A toy's motor turns at 13,000 rpm, and this compound gear takes the first 4.4:1 out of it. All positions are outward from the housing's middle plane.

It runs on a fixed 2.0 mm steel pin between a bulkhead face at 16.3 and a rib at 28.9. The nylon motor pinion is 10.8 mm away: 10 teeth, module 0.4, shifted +0.42, from 16.6 to 20.2. On the other side, 10 mm away, it drives a nylon wheel of 30 teeth, module 0.5, shifted −0.42, from 23.1 to 25.3; a 10-tooth pinion does that. From 19.6 outward a housing wall comes to within 8.7 mm of the axis, and from 20.7 to within 7 mm.

It passes at most 0.005 N m. Noise matters, since it's the fastest gear on a pin. Greased, indoor use; 240,000 a year.

Fast, light and greased, between two nylon gears: I choose acetal, injection moulded in one piece.

The wheel has 44 teeth of module 0.4, shifted −0.42 for the 10.8 mm centres. It is 18.2 mm across, so it must end before the wall at 19.6; it lies from 16.9 to 19.1. A 6.3 mm neck then passes beside the wall and carries the drive out to the pinion. That has 10 teeth of module 0.5, from 22.5 to 25.8, longer than its mate at both ends, so end float never shortens the contact. Its teeth carry 0.005 / 0.0025 = 2 N.

A thin sleeve runs on to 28.7. This makes the bore 12.2 mm long, with a 3 mm land at each end, so the gear sits straight on its pin and runs more quietly. The relief between the lands holds grease. The end faces leave 0.2 mm each way, and the gate sits on the web, off the thrust face.

The model, in FreeCAD:

```python
"""First gear."""

import math
import FreeCAD as App
import Part
from FreeCAD import Vector

DRAFT = 0.6
SLOPE = math.tan(math.radians(DRAFT))
PRESSURE_ANGLE = math.radians(20)
FIRST_MODULE = 0.4
DRIVE_MODULE = 0.5
PINION_T = 10
FIRST_T = 44
SHIFT = 0.42
BULKHEAD = (14.4, 16.3)
OUTER_RIB = 28.9
END_FLOAT = 0.2
FIRST_Y, SECOND_Y, OUTPUT_Y, GEAR_W, GEAR_END_Y = 16.9, 23.1, 25.8, 2.2, OUTER_RIB - END_FLOAT
GEAR_BORE = 2.1


def polar(radius, angle):
    return Vector(radius * math.cos(math.radians(angle)), radius * math.sin(math.radians(angle)), 0)


def turned(*corners):
    """A body of revolution about z from its (radius, height) corners."""
    points = [Vector(radius, 0, height) for radius, height in corners]
    profile = Part.Face(Part.makePolygon(points + points[:1]))
    return profile.revolve(Vector(0, 0, 0), Vector(0, 0, 1), 360)


def post(diameter, start, end):
    """A round post or core pin, of that diameter at end and drafted wider toward start."""
    length = abs(end - start)
    return Part.makeCone(diameter / 2 + SLOPE * length, diameter / 2, length, Vector(0, 0, start), Vector(0, 0, end - start))


def toothed(teeth, module, shift=0.0, backlash=0.2, tip=1.0, root=1.25):
    """An involute gear's outline, with its first tooth on +x; backlash, tip and root are in modules."""
    pitch_r = module * teeth / 2
    base_r, tip_r, root_r = pitch_r * math.cos(PRESSURE_ANGLE), pitch_r + module * (tip + shift), pitch_r - module * (root - shift)
    foot_r = max(base_r, root_r)

    def flank(radius, side, k):
        roll = math.acos(min(base_r / radius, 1))
        half = (math.pi / 2 + 2 * shift * math.tan(PRESSURE_ANGLE) - backlash / 2) / teeth + math.tan(PRESSURE_ANGLE) - PRESSURE_ANGLE - math.tan(roll) + roll
        return polar(radius, k * 360 / teeth + side * math.degrees(half))

    edges = []
    for k in range(teeth):
        rising = [flank(r, -1, k) for r in (foot_r, 0.6 * foot_r + 0.4 * tip_r, tip_r)]
        falling = [flank(r, 1, k) for r in (tip_r, 0.6 * foot_r + 0.4 * tip_r, foot_r)]
        if foot_r > root_r:
            edges.append(Part.makeLine(flank(root_r, -1, k), rising[0]))
        edges.append(Part.Arc(*rising).toShape())
        edges.append(Part.makeLine(rising[-1], falling[0]))
        edges.append(Part.Arc(*falling).toShape())
        if foot_r > root_r:
            edges.append(Part.makeLine(falling[-1], flank(root_r, 1, k)))
        edges.append(Part.makeLine(flank(root_r, 1, k), flank(root_r, -1, k + 1)))
    return Part.Face(Part.Wire(edges))


def drive_wheel(teeth, start, end, module=DRIVE_MODULE):
    small = teeth == PINION_T
    outline = toothed(teeth, module, SHIFT if small else -SHIFT, tip=0.82 if small else 1.15, root=1.35 if small else 1.25)
    outline.translate(Vector(0, 0, start))
    return outline.extrude(Vector(0, 0, end - start))


def running_bore(start, end):
    """Runs on a gear pin, on a land at each end; the relief between them holds grease. Its core strips out."""
    land, length = GEAR_BORE / 2, min(3, (end - start) / 3)
    return turned((0, start), (land + 0.2, start), (land, start + 0.2), (land, start + length), (land + SLOPE * (end - start - 2 * length), end - length - 0.2), (land, end - length), (land, end), (0, end))


def make_first_gear():
    start, pinion = BULKHEAD[1] + END_FLOAT, SECOND_Y - 0.6
    gear = drive_wheel(FIRST_T, FIRST_Y, FIRST_Y + GEAR_W, FIRST_MODULE)
    gear = gear.multiFuse([
        post(4.2, FIRST_Y, start),
        post(6.3, FIRST_Y + GEAR_W, pinion),
        drive_wheel(PINION_T, pinion, OUTPUT_Y),
        post(3.9, OUTPUT_Y, GEAR_END_Y),
    ])
    return gear.cut(running_bore(start, GEAR_END_Y)).removeSplitter()


result = make_first_gear()
Part.show(result)
```
